A tug's lift arm turns on two steel pins, each 19.96 mm in diameter, and this bush is the bearing between pin and arm. It is pressed into a 25 mm bore in a 20 mm thick steel ear. Between the ear's inner face and a fixed 32 mm boss on the hull there are 6.5 mm, of which a picked shim takes about 2 mm; the bush must also take the arm's side thrust there. The load is 2.1 kN, the swing is 17.5° in about 15 s, and grit and rain get in. 120 are needed a year.

Slow, short swings under load, in dirt, suit a plain bearing. I turn it from phosphor bronze bar, which runs on a greased steel pin and doesn't rust to it. The bush has no grease hole or groove, so the pin is greased when it is fitted, and at each service it is drawn, wiped clean of grit and greased again.

The pressure is 2,100 / (20 × 19.8) = 5.3 MPa, low for bronze, so the ear's thickness gives length enough. The barrel is 19.8 mm long and stays just inside the ear's outer face.

The outside is 25.04 mm, a press fit in the ear. The bore is 20.08 mm, 0.12 mm over the pin, which leaves room for the bore to close in when the bush is pressed.

A flange of 32 mm diameter and 4 mm thickness takes the side thrust against the shim and matches the boss behind it. With a 2 mm shim, 0.5 mm of play remains. Both ends of the bore are chamfered for the pin.

The part in build123d (millimetres):

```python
"""Hinge bush."""

from build123d import *

EAR_T = 20
HINGE_PIN = 20
HINGE_BUSH = 25
BUSH_FLANGE = 4


def outline(plane, corners):
    """A closed outline; a corner is (u, v), or (u, v, radius) if it is rounded."""
    corners = list(corners)
    if sum(a[0] * b[1] - a[1] * b[0] for a, b in zip(corners, corners[1:] + corners[:1])) < 0:
        corners.reverse()
    with BuildSketch(plane) as shape:
        Polygon(*[c[:2] for c in corners], align=None)
        for u, v, r in (c for c in corners if len(c) == 3):
            fillet(shape.vertices().sort_by_distance((u, v, 0))[0], r)
    return shape.sketch


r, bore, top = HINGE_BUSH / 2 + 0.02, HINGE_PIN / 2 + 0.04, EAR_T - 0.2
with BuildPart() as bush:
    revolve(outline(Plane.XZ, [(bore + 0.5, -BUSH_FLANGE), (15.5, -BUSH_FLANGE), (16, 0.5 - BUSH_FLANGE), (16, 0), (r, 0), (r, top - 1), (r - 0.5, top), (bore + 0.5, top), (bore, top - 0.5), (bore, 0.5 - BUSH_FLANGE)]), Axis.Z)

result = bush.part
```
